The hub joins a centrifuge's removable rotor cross to the motor spindle, centring it at 4,200 rpm and seating at any angle. Heights are from the cross's middle: the cross has a 42 mm bore from −22 to +22 mm; the spindle offers a 29.9 mm cylinder above a 35° cone that is 40 mm wide at −34 mm, a flange at −36 mm, and two 5 mm pins on a 25.5 mm radius whose 3 mm points end at −26 mm. Spring pawls in the spindle reach out to 17.5 mm radius at about +32 mm to hold the hub down, on faces sloping 15°; a knob with an M40 × 1.5 thread clamps the cross from above, and a pick-up facing the 36 mm radius must tell rotor types apart. Torque is 1.7 N·m, the chamber is wet, and 3,000 are needed a year.

Nearly every surface is round about one axis, so the hub is turned from 17-4PH, which is strong and resists corrosion. Bore, cone and outer seat are then ground, because they decide how true the rotor runs.

The 30 mm bore guides the hub and the cone seats it. The outside is 42.05 mm, a press fit in the cross. A 79 mm flange, 12 mm thick, takes the cross's underside, and the M40 × 1.5 thread on top draws the knob down, with a relief groove at its foot. The top edge falls outward at 15° to match the pawls.

Twenty holes for the pins lie on the 25.5 mm radius, 8.0 mm apart. Their countersinks are 8.5 mm wide and overlap, so a pin's point always slides into one. Each pin carries only 1.7 / (2 × 0.0255) = 33 N.

Six 4 mm holes at 36 mm radius form the rotor's code.

The model, in OpenSCAD:

```openscad
// Hub.

$fn = 96;
eps = 0.01;

HEAD_R = 15;
HUB_R = 21;
HUB_BOTTOM = -34;
HUB_TOP = 32;
CONE_R = 20;
CONE = 35;
CONE_SLOPE = tan(CONE / 2);
RAMP_SLOPE = tan(15);
TORQUE_R = 25.5;
TORQUE_HOLES = 20;
CODE_R = 36;
CODE_ANGLES = [0, 30, 90];
CROSS_H = 44;

function cone_z(r) = HUB_BOTTOM + (CONE_R - r) / CONE_SLOPE;

HUB_SEAT = HUB_R + 0.025;
HUB_FLANGE = CODE_R + 3.5;
HUB_OUTSIDE = [
    [HEAD_R, HUB_TOP],
    [19, HUB_TOP - 4 * RAMP_SLOPE],
    [20, HUB_TOP - 2],
    [20, CROSS_H / 2 - 3],
    [HUB_R - 0.3, CROSS_H / 2 - 3],
    [HUB_SEAT, CROSS_H / 2 - 4],
    [HUB_SEAT, -CROSS_H / 2],
    [HUB_FLANGE, -CROSS_H / 2],
    [HUB_FLANGE, HUB_BOTTOM]
];
HUB_INSIDE = [[CONE_R, HUB_BOTTOM], [HEAD_R, cone_z(HEAD_R)]];
HUB_RELIEF = [18.9, CROSS_H / 2 - 3, CROSS_H / 2];  // radius, from z, to z

// Pin seat
d = 5.5;      // drill
depth = 9.5;
sunk = 8.5;   // countersink

// Groove in the (r, z) profile, open to the outside.
module groove(r, z0, z1) {
    translate([r, z0]) square([10, z1 - z0]);
}

module circle_of(radius, count, z, start = 0) {
    for (k = [0 : count - 1])
        rotate([0, 0, start + 360 * k / count])
            translate([radius, 0, z])
                children();
}

// Blind hole going up from z = 0.
module hole(d, depth) {
    translate([0, 0, -eps]) cylinder(d = d, h = depth + eps);
}

// 45 degree countersink, d wide at z = 0.
module countersink(d, depth) {
    translate([0, 0, -eps])
        cylinder(r1 = d / 2 + eps, r2 = d / 2 - depth, h = depth + eps);
}

module hub() {
    difference() {
        rotate_extrude($fn = 192)
            difference() {
                polygon(concat(HUB_OUTSIDE, HUB_INSIDE));
                groove(HUB_RELIEF[0], HUB_RELIEF[1], HUB_RELIEF[2]);
            }

        // the countersinks meet, so the rotor seats at any angle
        circle_of(TORQUE_R, TORQUE_HOLES, HUB_BOTTOM) {
            hole(d, depth);
            countersink(sunk, 2);
        }

        // the rotor's code, which the pick-up reads only once the hub is seated
        for (a = CODE_ANGLES)
            circle_of(CODE_R, 2, HUB_BOTTOM, a) hole(4, 5);
    }
}

hub();
```
